- Closes a greased worm gear case and hangs it, with its motor (about 2.2 kg), under a tractor's roof.
- Datum: output shaft axis for x, the tractor's centre line for y; joint face for z, upward.
- Case rim: x -26 to 53, y -37 to 49, on a paper gasket. M4 threads at (-25, -36), (52, -36), (-25, 48), (33, 49); 4 mm dowels at (-26, 6), (26, -37).
- Upright worm shaft at (23.2, -5): bearing 22 mm across, 7 high, 0.2 end float, thrust up to 370 N.
- Clutch shaft, 8 mm, turns by hand at (0, 20).
- Roof pads at z = 10: M5 screws come down at (-14, -26), (-14, 38), (42, 26). 4 mm dowels at (6, -28), (24, 36) set the gear centres.
- Between the pads the roof is 12.5 above the joint, but two cast bosses, 11 across at the tip, hang from it down to z = 10.06 at (35.1, 12) and (-22.1, 48.4).
- 1,000 a year.

This lid is also a bracket and a bearing housing, so it needs thickness in a few places only. A gravity casting in A356 gives a 5 mm plate with bosses up to 10 mm. Milling it from plate would cut away half the height over most of its area.

The joint face, the bearing seat and the holes are machined in one set-up. That ties the worm shaft to the case dowels and the roof dowels, on which both gear meshes depend. The pillars are then faced to 10 mm.

The bearing sits in a blind seat 7.2 mm deep in a 31 mm boss. The extra 0.2 mm keeps the pair of bearings from being preloaded, and the closed top keeps grease in and takes the thrust.

A 1.5 mm chamfer runs round this boss's top edge, cut when the pillars are faced. A sharp edge would reach 0.3 mm under the cast roof boss at (35.1, 12), with only 0.06 mm of height between them, and a roof boss cast slightly low would hold the lid off its pads. The chamfer leaves about 0.85 mm.

The clutch shaft runs directly in a reamed 8 mm hole through a 16 mm boss, enough for a shaft turned by hand. The three M5 pillars are tapped through their full 10 mm, since threads in cast aluminium need length.

The part in CadQuery (millimetres):

```python
"""Gear lid."""

import cadquery as cq

STOCK = 1  # left on cast faces that are machined
RUN = 0.05  # clearance of the case dowels, added to their holes in the lid
SEAT_TIGHT = 0.01  # of a ball bearing: m5 on a shaft, M7 in a housing
PIN_TIGHT = 0.02  # of a dowel or sintered bush
END_FLOAT = 0.1  # under an outer ring, so that no pair of bearings is preloaded

SLOW_CENTRES = 23.2
WORM_AT = (SLOW_CENTRES, -5)  # the upright worm shaft
CASE = (-26, 53, -37, 49)
LID_T = 5
LID_PILLAR = 10
LID_SCREWS = [(-25, -36), (52, -36), (-25, 48), (33, 49)]
LID_DOWELS = [(-26, 6), (26, -37)]
LID_PILLARS = [(-14, -26), (-14, 38), (42, 26)]
REDUCER_DOWELS = [(6, -28), (24, 36)]
CLUTCH_Y = 20


def turn(profile, at):
    """Revolves an outline (diameter, z) about the upright line through at."""
    points = [(0, profile[0][1]), *((d / 2, z) for d, z in profile), (0, profile[-1][1])]
    return cq.Workplane("XZ", origin=(*at, 0)).polyline(points).close().revolve(360, (0, 0), (0, 1))


def bearing_seat(d, width):
    """A seat from its outer face inward."""
    return [(d + 1, -3), (d + 1, 0), (d, 0.5), (d, width)]


def gear_lid_casting():
    x0, x1, y0, y1 = CASE
    lid = (
        cq.Workplane("XY", origin=((x0 + x1) / 2, (y0 + y1) / 2, -STOCK))
        .sketch()
        .rect(x1 - x0, y1 - y0)
        .vertices()
        .fillet(8)
        .finalize()
        .extrude(LID_T + STOCK, taper=3)
    )
    for at in LID_SCREWS + LID_DOWELS:
        lid = lid.union(turn([(11, -STOCK), (10.4, LID_T)], at))
    for at, d in [*((p, 13) for p in LID_PILLARS), *((p, 10) for p in REDUCER_DOWELS), ((0, CLUTCH_Y), 16), (WORM_AT, 31)]:
        lid = lid.union(turn([(d + 1, LID_T - 1), (d, LID_PILLAR + STOCK)], at))
    return lid.cut(turn([(19, -STOCK), (18, 7.5)], WORM_AT))


machined = cq.Workplane("XY", origin=(10, 5, 0)).box(120, 130, LID_PILLAR, centered=(True, True, False))
lid = gear_lid_casting().intersect(machined)
lid = lid.faces(">Z").edges(cq.selectors.RadiusNthSelector(-1)).chamfer(1.5)  # the bearing boss passes under a cast boss of the roof
lid = lid.cut(turn(bearing_seat(22 - SEAT_TIGHT, 7 + 2 * END_FLOAT), WORM_AT))  # 608

lid = (
    lid.copyWorkplane(cq.Workplane("XY", origin=(0, 0, LID_PILLAR)))
    .pushPoints(LID_SCREWS)
    .hole(4.5)
    .pushPoints(LID_DOWELS)
    .hole(4 + RUN)
    .pushPoints(LID_PILLARS)
    .hole(5)
    .pushPoints(REDUCER_DOWELS)
    .hole(4 - PIN_TIGHT)
)
underside = cq.Plane(origin=(0, CLUTCH_Y, 0), xDir=(1, 0, 0), normal=(0, 0, -1))
lid = lid.copyWorkplane(cq.Workplane(underside)).pushPoints([(0, 0)]).cskHole(8, 8.8, 90)

result = lid
```
